- 800 a year, for the foot of a prosthetic leg; worn outdoors.
- Job: join the foot's leaf springs to a damped ankle hinge, and stop the hinge at 6° each way.
- Datum: hinge axis, along x; y to the rear, z up.
- Hinge: 10 mm hardened pin, 40 mm long. The ankle body's knuckle on it has 10 mm radius and is 21 mm wide over its bush flanges.
- Two damper pistons, 18 mm across, press down at y = ±22 on hardened 8 mm pins, 40 mm long, centred at z = 0.
- Ankle body: flat underside at z = 10, 40 mm wide and 70 mm long. It may land on this part.
- Springs: two steel leaves 24 mm wide, centred at x = ±14.5, top faces at z = −20. Each has 6.6 mm holes at y = −8 and 6. Under load they bend upward ahead of the hinge. A heel leaf, bolted under them at y = −75, runs back beneath this part to y = 47, with its top near z = −39; 2,000 N bends its end up by about 20 mm.
- Loads: 130 Nm about the hinge at toe-off; 2,000 N up at the heel.

The part is a fork: two cheeks carry three cross pins, and a floor ties them together. I mill it from 7075 and anodise it, because the cheeks take the stop load and the pins need accurate, parallel bores.

The cheeks stand 21.1 mm apart, which leaves the knuckle 0.1 mm. The slot's floor lies at z = −10.6, 0.6 mm under the knuckle, and 9.4 mm of metal remains below it, less at the rear.

The cheek tops slope down 6° to front and rear, so the ankle body lands flat on them instead of on an edge. If it bears only near their ends, about 29 mm from the axis, 130 Nm makes 4.5 kN. Spread over the whole slope, from 7 to 29 mm, the load centres about 18 mm out and is 7.2 kN, which is only 17 MPa on the two cheeks. About 3.7 mm of metal is left over the 8 mm pins.

The pin bores are reamed 0.03 mm under size for a press fit. M6 threads 10.2 mm deep rise into the cheeks for the leaves. The underside rolls off at the front over a 20 mm radius, so the leaves do not bend over a sharp edge.

CAD program (build123d, mm):

```python
"""Spring carrier."""

import math
from build123d import *

UP = (0, 0, 1)
LEFT = (-1, 0, 0)
SIDES = (-1, 1)  # along x the outer side of the leg, then the inner; along y the front, then the rear
BASE = (Align.CENTER, Align.CENTER, Align.MIN)
PITCH = {2: 0.4, 2.5: 0.45, 3: 0.5, 4: 0.7, 5: 0.8, 6: 1, 8: 1.25}  # ISO metric coarse
LEAD = 0.4  # chamfer at the mouth of a seat
TIGHT = 0.03
ANKLE_SWING = 6
ANKLE_W = 40
ANKLE_L = 70
ANKLE_BOTTOM = 10
ANKLE_PIN_D = 10
RAM_Y = 22
ROLLER_D = 8
CARRIER_FRONT, CARRIER_HALF, CARRIER_CREST, CARRIER_BOTTOM, CARRIER_HEEL, CARRIER_FLOOR, CARRIER_GAP = -35, 31, 9.3, -20, -14, -10.6, 21.1
LEAF_SCREW = 6
LEAF_THREAD = 10.2
LEAF_X = 14.5
LEAF_SCREW_Y = (-8, 6)
LEAF_BACK = 13


def outline(points):
    """A face through corners (x, y), or (x, y, radius) if rounded; a number between two corners bows that side to this radius."""
    corners, bows = [], {}
    for p in points:
        if isinstance(p, tuple):
            corners.append(p)
        else:
            bows[len(corners) - 1] = p
    ends = []
    for before, here, after in zip(corners[-1:] + corners, corners, corners[1:] + corners[:1]):
        at = Vector(*here[:2])
        if len(here) == 2:
            ends.append((at, None, at))
            continue
        a, b = (Vector(*before[:2]) - at).normalized(), (Vector(*after[:2]) - at).normalized()
        half = math.acos(a.dot(b)) / 2
        run = here[2] / math.tan(half)
        ends.append((at + a * run, at + (a + b).normalized() * (here[2] / math.sin(half) - here[2]), at + b * run))
    edges = []
    for k, (enter, crown, leave) in enumerate(ends):
        if crown is not None:
            edges.append(Edge.make_three_point_arc(enter, crown, leave))
        side = ends[(k + 1) % len(ends)][0] - leave
        if k in bows:
            rise = math.copysign(abs(bows[k]) - math.sqrt(bows[k] ** 2 - side.length**2 / 4), bows[k])
            edges.append(Edge.make_three_point_arc(leave, leave + side / 2 + Vector(side.Y, -side.X).normalized() * rise, leave + side))
        elif side.length > 1e-6:
            edges.append(Edge.make_line(leave, leave + side))
    face = Face(Wire(edges))
    return face if face.normal_at().Z > 0 else -face


def hole(places, along, d, depth, lead=0):
    with Locations(*[Plane(at, z_dir=along) for at in places]):
        Cylinder(d / 2, depth, align=BASE, mode=Mode.SUBTRACT)
        if lead:
            Cone(d / 2 + lead, d / 2, lead, align=BASE, mode=Mode.SUBTRACT)


def pilot(d, depth, pitch=None):
    """Diameter and depth of the drill for a blind thread."""
    pitch = pitch or PITCH[d]
    return round(d - pitch, 2), round(depth + 1.6 * pitch, 1)


def tapped(places, along, d, depth, pitch=None):
    hole(places, along, d, depth)
    hole(places, along, *pilot(d, depth, pitch))


def stop_pad(y):
    """Height of a cheek where the ankle body lands on it."""
    return (ANKLE_BOTTOM - abs(y) * math.sin(math.radians(ANKLE_SWING))) / math.cos(math.radians(ANKLE_SWING))


CREST_Y = (stop_pad(0) - CARRIER_CREST) / math.tan(math.radians(ANKLE_SWING))
CARRIER_SIDE = [(CARRIER_FRONT, CARRIER_BOTTOM + 1, 1), (CARRIER_FRONT + 5, CARRIER_BOTTOM, 20), (LEAF_BACK + 2, CARRIER_BOTTOM, 10), (CARRIER_HALF, CARRIER_HEEL, 4), (CARRIER_HALF, stop_pad(CARRIER_HALF), 2),
                (CREST_Y, CARRIER_CREST), (-CREST_Y, CARRIER_CREST), (-CARRIER_HALF, stop_pad(CARRIER_HALF), 2)]
LEAF_SCREWS = [(s * LEAF_X, y) for s in SIDES for y in LEAF_SCREW_Y]

with BuildPart() as carrier:
    extrude(Plane.YZ * outline(CARRIER_SIDE), ANKLE_W / 2, both=True)
    with Locations((0, 0, CARRIER_FLOOR)):
        Box(CARRIER_GAP, 2 * ANKLE_L, ANKLE_L, align=BASE, mode=Mode.SUBTRACT)
    hole([(ANKLE_W / 2, 0, 0)], LEFT, ANKLE_PIN_D - TIGHT, ANKLE_W, LEAD)
    hole([(ANKLE_W / 2, s * RAM_Y, 0) for s in SIDES], LEFT, ROLLER_D - TIGHT, ANKLE_W, LEAD)
    tapped([(x, y, CARRIER_BOTTOM) for x, y in LEAF_SCREWS], UP, LEAF_SCREW, LEAF_THREAD)

result = carrier.part
```
